This housing joins a jack's motor and gears to its leg. Heights are from the leg's flat top; the axes lie in one line, forward of the spindle.

- The leg is 57 mm in diameter. Two opposed M8 bolts enter it at -18, square to the line of axes, and return 38 N m.
- Spindle bush: 26 mm outside, 15 long, with its 32 x 3 mm flange seated at +34.
- Pinion bush: 16 mm outside, 8 long, with its 22 x 3 mm flange seated at +33, 41.25 mm forward.
- Motor: 72.05 mm forward, hanging from a face at +28, with a 22 mm spigot and two M5 screws 45 mm apart.
- Spindle: 71.5 mm gear, and a 30 mm hub up to +21.5. Pinion shaft: 55.2 mm gear.
- A lid closes it at +68, with four M4 screws and two 4 mm dowels.
- A plastic tray hangs from four M4 screws at -32.
- Light weight; 30,000 a year.

One casting can hold all three axes and the leg, so the gear centres depend on one machining set-up. I die-cast it in A380 aluminium, which is light and suits the volume.

The upper part is an oblong tub, 40 mm high, with 3.5 mm walls and a 4 mm floor. Its sides have 0.7 degrees of draft outside and 2 inside. Six columns round the rim take the lid's screws and dowels.

Below it a 65 mm socket is bored to 57.3 mm for 32 mm, and its shoulder rests on the leg's top. The side bolts pass through 9 mm holes from flat seats. Each carries 38 / 0.057 = 667 N. Four ribs along the socket are tapped for the tray.

The spindle's bush is longer than the floor is thick, so its boss continues 6 mm down into the socket. Rim, bush seats and socket are cast with 0.5 mm of stock and then machined.

The part in CadQuery (millimetres):

```python
"""Gear housing. z = 0 is the tub's underside, 28 mm above the leg's flat top, and forward is -y.

Names that end in _Z are heights above the ground.
"""

from math import atan2, cos, degrees, hypot, pi, radians, sin, tan
import cadquery as cq

OUTER_D = 57
OUTER_Z = 186
OUTER_L = 622
SEAT_H = 25
SEAT_LIP = 4
BOLT_D = 8
BOLT_UP = 7
SEAT_TOP_Z = OUTER_Z + OUTER_L + SEAT_LIP
SEAT_Z = SEAT_TOP_Z - SEAT_H
BOLT_Z = SEAT_Z + BOLT_UP
GEARBOX_Z = 840
MAIN_GEAR, PINION = (1.25, 56, -0.4, 1), (1.25, 10, 0.4, 0.8)  # module, teeth, profile shift, addendum
MID_GEAR, MOTOR_PINION = (0.8, 68, -0.5, 1), (0.8, 9, 0.5, 0.75)  # the pinions' tips are shortened to a land of half a module
MID_Y = -MAIN_GEAR[0] * (MAIN_GEAR[1] + PINION[1]) / 2
MOTOR_Y = MID_Y - MID_GEAR[0] * (MID_GEAR[1] + MOTOR_PINION[1]) / 2
TUB_R, TUB_L, TUB_H, TUB_WALL, FLOOR, STOCK = 41.5, 64, 40, 3.5, 4, 0.5
CAST_OUT, CAST_IN = 0.7, 2  # draft
COLUMN_D, COLUMN_R, LEG_D, TAP_DEPTH = 9, 42, 8, 12
LID_SCREWS = [(s * COLUMN_R * sin(pi / 4), y + w * COLUMN_R * cos(pi / 4)) for y, w in ((0, 1), (-TUB_L, -1)) for s in (1, -1)]
DOWELS, DOWEL_D, DOWEL_DEPTH = [(0, COLUMN_R), (0, -TUB_L - COLUMN_R)], 4, 8
TRAY_SCREWS = [(x, y) for x in (31, -31) for y in (18, -18)]
SOCKET_D, SOCKET_BORE, SOCKET_L, BOLT_SEAT, BOLT_SEAT_D = 65, OUTER_D + 0.3, 60, 32, 17
MAIN_BUSH, MAIN_SEAT = (20, 26, 15, 32, 3), 6  # bore, outside, length, flange, flange thickness
MID_BUSH, MID_SEAT = (10, 16, 8, 22, 3), 5
MOTOR_NOSE_D = 22
MOTOR_SCREWS = 22.5


def rod(d, start, end, draft=0, points=((0, 0),)):
    """A round feature along z at each point, d across at start, that narrows toward end by its draft."""
    length = abs(end - start)
    base, direction = cq.Vector(0, 0, start), cq.Vector(0, 0, end - start)
    if draft:
        body = cq.Solid.makeCone(d / 2, d / 2 - length * tan(radians(draft)), length, base, direction)
    else:
        body = cq.Solid.makeCylinder(d / 2, length, base, direction)
    return cq.Workplane("XY").pushPoints(list(points)).eachpoint(lambda at: body.moved(at))


def slot(r, start, end, draft):
    """The gearbox's oblong of end radius r, narrowing from start to end."""
    plane = cq.Plane(origin=(0, -TUB_L / 2, start), xDir=(1, 0, 0), normal=(0, 0, end - start))
    return cq.Workplane(plane).slot2D(TUB_L + 2 * r, 2 * r, 90).extrude(abs(end - start), taper=draft)


def tub(start, end, draft):
    """The gearbox's outline with its six columns, narrowing from the joint face."""
    return slot(TUB_R, start, end, draft).union(rod(COLUMN_D, start, end, draft, LID_SCREWS + DOWELS))


MAIN_BOSS_END = MAIN_SEAT + MAIN_BUSH[4] - MAIN_BUSH[2]
MOTOR_HOLES = [(MOTOR_SCREWS, MOTOR_Y), (-MOTOR_SCREWS, MOTOR_Y)]


def housing_casting():
    """As cast, with stock on the rim, the bush seats and the socket."""
    casting = (
        tub(TUB_H + STOCK, 0, CAST_OUT)
        .cut(slot(TUB_R - TUB_WALL, TUB_H + STOCK, FLOOR, CAST_IN))
        .edges()
        .filter(lambda e: abs(e.Center().z - FLOOR) < 0.1)
        .fillet(1.5)
    )
    # the socket, with ribs for the tray's screws
    socket = rod(SOCKET_D, -SOCKET_L, 0, -CAST_OUT)
    for x, y in TRAY_SCREWS:
        rib = (
            cq.Workplane("XY", origin=(0.9 * x, 0.9 * y, -SOCKET_L))
            .slot2D(0.2 * hypot(x, y) + LEG_D, LEG_D, degrees(atan2(y, x)))
            .extrude(SOCKET_L, taper=-CAST_OUT)
        )
        socket = socket.union(rib)
    casting = (
        casting.union(socket)
        .cut(rod(SOCKET_BORE - 2 * STOCK, -SOCKET_L, 0, 1.25))
        .union(rod(MAIN_BUSH[3] + 1, 0, MAIN_BOSS_END, 5))
    )
    for bush, y, seat, low in ((MAIN_BUSH, 0, MAIN_SEAT, MAIN_BOSS_END), (MID_BUSH, MID_Y, MID_SEAT, 0)):
        casting = casting.union(rod(bush[3] + 1, FLOOR, seat + STOCK, 5, [(0, y)]))
        casting = casting.cut(rod(bush[1] - STOCK, seat + STOCK, low, CAST_IN, [(0, y)]))
    casting = (
        casting.edges("%CIRCLE")
        .filter(lambda e: e.IsClosed() and round(e.Center().z, 1) in (0, FLOOR) and e.radius() > MAIN_BUSH[1] / 2)
        .fillet(1)
        .cut(rod(MOTOR_NOSE_D - STOCK, FLOOR, 0, CAST_IN, [(0, MOTOR_Y)]))
    )
    for side in (90, -90):  # seats and holes for the side bolts
        for tool in (rod(BOLT_SEAT_D, BOLT_SEAT, TUB_R, -5), rod(BOLT_D + 1, OUTER_D / 2 - 2, BOLT_SEAT, -4)):
            casting = casting.cut(tool.rotate((0, 0, 0), (0, 1, 0), side).translate((0, 0, BOLT_Z - GEARBOX_Z)))
    return casting


rim_stock = cq.Workplane("XY", origin=(0, -TUB_L / 2, TUB_H)).rect(3 * TUB_R, 5 * TUB_R).extrude(2 * STOCK)
housing = housing_casting().cut(rim_stock).cut(rod(SOCKET_BORE, -SOCKET_L, SEAT_TOP_Z - GEARBOX_Z))
for bush, y, seat in ((MAIN_BUSH, 0, MAIN_SEAT), (MID_BUSH, MID_Y, MID_SEAT)):
    housing = housing.cut(rod(bush[3] + 2, seat, seat + STOCK, points=[(0, y)]))
    housing = housing.cut(rod(bush[1], MAIN_BOSS_END - 1, seat, points=[(0, y)]))
housing = (
    housing.cut(rod(MOTOR_NOSE_D, 0, FLOOR, points=[(0, MOTOR_Y)]))
    .cut(rod(5.5, 0, FLOOR, points=MOTOR_HOLES))
    .cut(rod(4, TUB_H, TUB_H - TAP_DEPTH, points=LID_SCREWS))  # M4
    .cut(rod(4, -SOCKET_L, TAP_DEPTH - SOCKET_L, points=TRAY_SCREWS))  # M4
    .cut(rod(DOWEL_D, TUB_H, TUB_H - DOWEL_DEPTH - 1, points=DOWELS))
)

result = housing
```
